- Covers the lock nut at a robot's elbow, so that dust, cartons and sleeves do not meet its slots.
- Datum: the end face of the 50 mm shaft.
- The shaft has a central M8 thread, 20 deep, and turns with the ear and the nut, so nothing rubs.
- The nut is 70 mm across and lies 2 to 13 below the datum.
- The ear's machined face lies 15 below the datum and is flat out to at least 90 mm diameter.
- The outside should be smooth, with nothing to catch a hose.
- Load: knocks only. Dry hall.
- 300 a year.

At 300 a year a moulded cap would need a tool of its own, while a lathe makes this one from bar. C45, blackened, also shrugs off knocks.

The cap seats on the shaft's end with a 7 mm thick disc. One countersunk M8 in the middle holds it flush: the hole is 9, widening to 18.1 at the face.

A skirt hangs 14.5 down round the nut and stops 0.5 short of the ear. The screw therefore pulls the cap tight on the shaft alone, and the gap is too narrow for anything coarse. The skirt's bore is 74, which leaves 2 mm all round the nut. The outside is 88, which stays on the ear's flat face and makes the skirt 7 thick. Outer edges have 1.5 chamfers.

The model, in build123d:

```python
"""Elbow cap."""

import math
from build123d import *

CLEAR = {3: 3.4, 4: 4.5, 5: 5.5, 6: 6.6, 8: 9, 10: 11, 12: 13.5, 16: 17.5, 20: 24}
CAP_D = 76
CAP_T = 7
FAR_BOSS_OUT = 90
ELBOW_NUT, WRIST_NUT = (50, 70, 11), (35, 52, 8)  # KM10, KM7
WRIST_CHEEK_OUT = 60


def revolved(points, rounds=()):
    """A solid of revolution about Z from its half section (r, z); rounds: (index of a corner, radius)."""
    with BuildPart() as solid:
        with BuildSketch(Plane.XZ) as half:
            with BuildLine():
                Polyline(*points, close=True)
            make_face()
            for index, radius in rounds:
                if radius:
                    fillet(half.vertices().sort_by_distance((*points[index], 0))[0], radius)
        revolve(axis=Axis.Z)
    return solid.part


def stepped(start, *steps, edge=0.5, inside=False):
    """The contour (r, z) of a shaft or bore through steps (diameter, z where it ends), with its outer corners chamfered."""
    out, points, z = -1 if inside else 1, [], start
    for k, (d, end) in enumerate(steps):
        rises = [out * (d - steps[j][0]) / 2 if 0 <= j < len(steps) else math.inf for j in (k - 1, k + 1)]
        first, last = (min(edge, rise) for rise in rises)
        points += [(d / 2 - out * first, z), (d / 2, z + first)] if first > 0.1 else [(d / 2, z)]
        points += [(d / 2, end - last), (d / 2 - out * last, end)] if last > 0.1 else [(d / 2, end)]
        z = end
    return points


def turned(outer, inner=None):
    """A turned piece between an outer and an inner contour, both with z rising."""
    return revolved([*outer, *(inner[::-1] if inner else [(0, outer[-1][1]), (0, outer[0][1])])])


def cap_contours(d, thickness, skirt=0.0, room=0.0, edge=1.5):
    """A cap for a countersunk M8, seated at z = 0; its skirt hangs round a nut."""
    hole, sink = CLEAR[8] / 2, 2.24 * 8 / 2 + 0.1
    inner = [(room / 2, -skirt), (room / 2, 0)] if skirt else []
    return stepped(-skirt, (d, thickness), edge=edge), [*inner, (hole, 0), (hole, thickness - sink + hole), (sink, thickness)]


ELBOW_END, WRIST_END = FAR_BOSS_OUT + 4 + ELBOW_NUT[2], WRIST_CHEEK_OUT + 4 + WRIST_NUT[2]
CAPS = {
    "Pivot cap": cap_contours(CAP_D, CAP_T),
    "Pinion washer": cap_contours(40, CAP_T, edge=0.5),
    "Elbow cap": cap_contours(88, CAP_T, ELBOW_END - FAR_BOSS_OUT - 0.5, ELBOW_NUT[1] + 4),
    "Wrist cap": cap_contours(CAP_D, CAP_T, WRIST_END - WRIST_CHEEK_OUT - 0.5, WRIST_NUT[1] + 4),
}
name = "Elbow cap"

with BuildPart() as disc:
    add(turned(*CAPS[name]))

result = disc.part
```
